This plate closes a delivery robot's cabinet, holds its uprights square and carries top cap and electronics, about 2.5 kg. Datum: cabinet's centre, y rearward; outline 420 × 490, 70 mm corners.

- Uprights end below it: M5 at (±177, 75), (±168, 191) and (±172.5, -164.5); trim bars: M4 at (±194, 161).
- Front and side panels have ribs 5.6 mm inside the outline.
- Behind y 176 a sliding door passes, its lip reaching 12 mm inside the outline.
- On top: a computer, M4 at (±65, -152 and -72); a camera, M4 at (40 and 75, -208); a fan at (-35, -194), M3 at (-51, -210) and (-19, -178), and a speaker at (-115, -194), M3 at (-144 and -86, -194), both working downward.
- The cap has M4 screws at (±180, -110), and at (±180, 140) 5 mm studs with 9 mm heads, sliding in 9 mm rearward.
- Cable trunk: 30 mm hole at (176, 10).

2,000 a year.

A flat plate is enough, since the uprights support it near its edge. It is laser-cut from 3 mm 5052 aluminium and weighs about 1.5 kg. Steel of the same thickness would put some 3 kg more at the top of a tall robot.

Its edge runs 6 mm inside the cabinet's outline, so the panels' ribs find it 0.4 mm away and are backed when somebody leans on them. From y 174 rearward the edge steps in to 14 mm, which lets the door's lip pass with 2 mm to spare.

The cap's rear studs get keyholes: a 10 mm hole for the head, 9 mm ahead of the final place, and a 5.3 mm slot back from it. The cap is set down, slid rearward and then needs only its two front screws.

Fan and speaker each have a 34 mm opening. Slotted bridges let cables be tied straight to the plate.

CAD program (CadQuery, mm):

```python
"""Roof plate."""

import math
import cadquery as cq

WIDTH = 420
LENGTH = 490
CORNER = 70
END = LENGTH / 2
WRAP_Y = END - CORNER + 1  # the sliding door reaches forward to here
ROOF_T = 3
CLEAR = {3: 3.4, 4: 4.5, 5: 5.5, 6: 6.6, 8: 9}
ROOF_INSET = 6
CAP_BOSSES = [(s * 140, y) for y in (-110, 140) for s in (-1, 1)]
CAP_FOOT_OUT = 40
CAP_FEET = [(x + math.copysign(CAP_FOOT_OUT, x), y) for x, y in CAP_BOSSES]
CAP_SCREWS, CAP_STUDS, CAP_SLIDE = CAP_FEET[:2], CAP_FEET[2:], 9  # the studs slide into keyholes; the screws are reached behind the side panels
SHOULDER_D, SHOULDER_HEAD = 5, 9
DOOR_LIP = (10, 12)
BEAD_AT = (194, 161)
BEADS = [(s * BEAD_AT[0], BEAD_AT[1]) for s in (-1, 1)]
GUIDE_ENDS, FRONT_END = [(177, 75), (168, 191)], (172.5, -164.5)
UPRIGHT_ENDS = [(s * x, y) for s in (-1, 1) for x, y in (*GUIDE_ENDS, FRONT_END)]
TRUNK_HOLE = 30
ROOF_TRUNK = (176, 10)
COMPUTER_Y = -112
COMPUTER_HOLES = (65, 40)
SPEAKER_AT, SPEAKER_HOLE_X, FAN_AT, FAN_HOLES = (-115, -194), 29, (-35, -194), 16  # 40 mm fan
CAMERA_FEET = [(40, -208), (75, -208)]
SPEAKER_SCREWS = [(SPEAKER_AT[0] + s * SPEAKER_HOLE_X, SPEAKER_AT[1]) for s in (-1, 1)]
FAN_SCREWS = [(FAN_AT[0] + s * FAN_HOLES, FAN_AT[1] + s * FAN_HOLES) for s in (-1, 1)]
ROOF_TIES = [(80, 22, 0), (25, 125, 90)]
BOTH = (-1, 1)
LOWER, UPPER = (0, 1)


def four(x, y):
    """The corners of a centred pattern."""
    return [(s * x, t * y) for s in BOTH for t in BOTH]


def plan(inset, t):
    """A plate with the robot's outline from above."""
    return (
        cq.Workplane("XY")
        .rect(WIDTH - 2 * inset, LENGTH - 2 * inset)
        .extrude(t)
        .edges("|Z")
        .fillet(CORNER - inset)
    )


def pierce(plate, points, d, t):
    """Holes through a level plate."""
    return plate.pushPoints(points).circle(d / 2).extrude(t, combine="cut")


def tie_bridges(plate, ties, t):
    """Two slots with a bar between them, for a cable tie."""
    for x, y, heading in ties:
        a = math.radians(heading)
        middles = [(x - s * 4.5 * math.sin(a), y + s * 4.5 * math.cos(a)) for s in BOTH]
        plate = plate.pushPoints(middles).slot2D(9, 4.2, heading).extrude(t, combine="cut")
    return plate


def shifted(points, by):
    return [(x + by[0], y + by[1]) for x, y in points]


def make_roof_plate():
    """Closes the computer's room off from the bays; the upper door's lip passes its rear edge."""
    t = ROOF_T
    rear = cq.Workplane("XY", origin=(0, WRAP_Y - 2, 0)).box(
        WIDTH, END - WRAP_Y + 2, t, centered=(True, False, False)
    )
    p = plan(ROOF_INSET, t).cut(rear).union(plan(DOOR_LIP[UPPER] + 2, t), clean=True)
    p = pierce(p, UPRIGHT_ENDS, CLEAR[5], t)
    p = pierce(p, CAP_SCREWS + BEADS + CAMERA_FEET + shifted(four(*COMPUTER_HOLES), (0, COMPUTER_Y)), CLEAR[4], t)
    # Keyholes for the cap's studs
    p = pierce(p, shifted(CAP_STUDS, (0, -CAP_SLIDE)), SHOULDER_HEAD + 1, t)
    p = (
        p.pushPoints(shifted(CAP_STUDS, (0, -CAP_SLIDE / 2)))
        .slot2D(CAP_SLIDE + SHOULDER_D + 0.3, SHOULDER_D + 0.3, 90)
        .extrude(t, combine="cut")
    )
    p = pierce(p, SPEAKER_SCREWS + FAN_SCREWS, CLEAR[3], t)
    p = pierce(p, [FAN_AT, SPEAKER_AT], 34, t)
    p = pierce(p, [ROOF_TRUNK], TRUNK_HOLE, t)
    return tie_bridges(p, ROOF_TIES, t)


result = make_roof_plate()
```
